- The clip steadies the top of an upright electronics case against a frame rail above it. The case stands on screwed feet, which carry its weight.
- Datum: an M4 thread in the case's side wall; x points out of the wall, z up.
- The rail's underside is 41 mm above that thread. Its slot runs along x straight over it, and an M6 slot nut can stand anywhere along it.
- Load: the case weighs 7 kg. When the vehicle brakes at its limit of grip, about 4.3 m/s², half of the force reaches the clip: 15 N, level.
- Screws are driven from below and from the side, with the case in place.
- Indoors, near a fan outlet.
- Six a year.

With 15 N to hold, a plastic angle will do, and six a year are printed in PA12 without a tool. It has two legs, 4 mm thick and 16 wide: one flat on the case, one under the rail.

The upright is the weak place. At the corner the bending is 15 x 37 = 555 N mm on 43 mm³, or 13 MPa, well under the strength of PA12. A 3 mm fillet eases the inner corner.

The M6 hole lies 16 mm from the wall. Its screw head then begins at 11 mm, while the M4 head, on a 0.8 mm washer, ends at 8.8, so a key reaches the upper screw from below. Plain clearances, 4.5 and 6.6 mm wide, take up small errors sideways. In height a round M4 hole would give only 0.25 mm either way, but the thread's height on the case (408 mm) and the post under the rail (465 mm) may each be 0.8 mm out and the feet 0.2, together 1.8 mm. The M4 screw therefore passes through an upright slot, 4.5 wide and 8 long, which gives 2 mm either way; the washer spreads its head over the slot's sides.

CAD program (FreeCAD, mm):

```python
"""Case clip. Steadies a controller's top against the rail over it."""

import FreeCAD as App
import Part
from FreeCAD import Vector

CLEAR = {2.5: 2.9, 3: 3.4, 4: 4.5, 5: 5.5, 6: 6.6, 8: 9}
PLATE_T = 6
UPPER_Z = 144
DECK_Z = UPPER_Z + PLATE_T

P35_CELL = 35  # slotted aluminium profile
CAGE_TOP = 650
CASE_FOOT = (38, 16)
CLIP_SCREW = (-39, 408)
UP = Vector(0, 0, 1)
RIGHT = Vector(1, 0, 0)


def clear(at, along, m, depth):
    """Clearance for a screw."""
    return Part.makeCylinder(CLEAR[m] / 2, depth + 0.5, Vector(*at) - along * 0.5, along)


def block(x0, x1, y0, y1, z0, z1):
    return Part.makeBox(abs(x1 - x0), abs(y1 - y0), abs(z1 - z0), Vector(min(x0, x1), min(y0, y1), min(z0, z1)))


def upright_slot(length, width, x0, x1):
    """A slot along z, centred on the x axis, from x0 to x1."""
    r = width / 2
    h = length / 2 - r
    outline = Part.Wire([
        Part.LineSegment(Vector(x0, -r, -h), Vector(x0, -r, h)).toShape(),
        Part.Arc(Vector(x0, -r, h), Vector(x0, 0, h + r), Vector(x0, r, h)).toShape(),
        Part.LineSegment(Vector(x0, r, h), Vector(x0, r, -h)).toShape(),
        Part.Arc(Vector(x0, r, -h), Vector(x0, 0, -h - r), Vector(x0, -r, -h)).toShape(),
    ])
    return Part.Face(outline).extrude(RIGHT * (x1 - x0))


CLIP_RISE = CAGE_TOP - P35_CELL - DECK_Z - CASE_FOOT[1] - CLIP_SCREW[1]
CLIP_HOLES = [clear((16, 0, CLIP_RISE - 4), UP, 6, 5)]
CLIP_SLOT = (8, CLEAR[4])  # upright, for the M4 screw with a washer under its head: length, width

clip = block(0, 4, -8, 8, -8, CLIP_RISE).fuse(block(0, 24, -8, 8, CLIP_RISE - 4, CLIP_RISE)).removeSplitter()
inner_corner = Vector(4, 0, CLIP_RISE - 4)
clip = clip.makeFillet(3, [e for e in clip.Edges if (e.CenterOfMass - inner_corner).Length < 0.01])
clip = clip.cut(CLIP_HOLES)
clip = clip.cut(upright_slot(*CLIP_SLOT, -5, 5))

result = clip
Part.show(result)
```
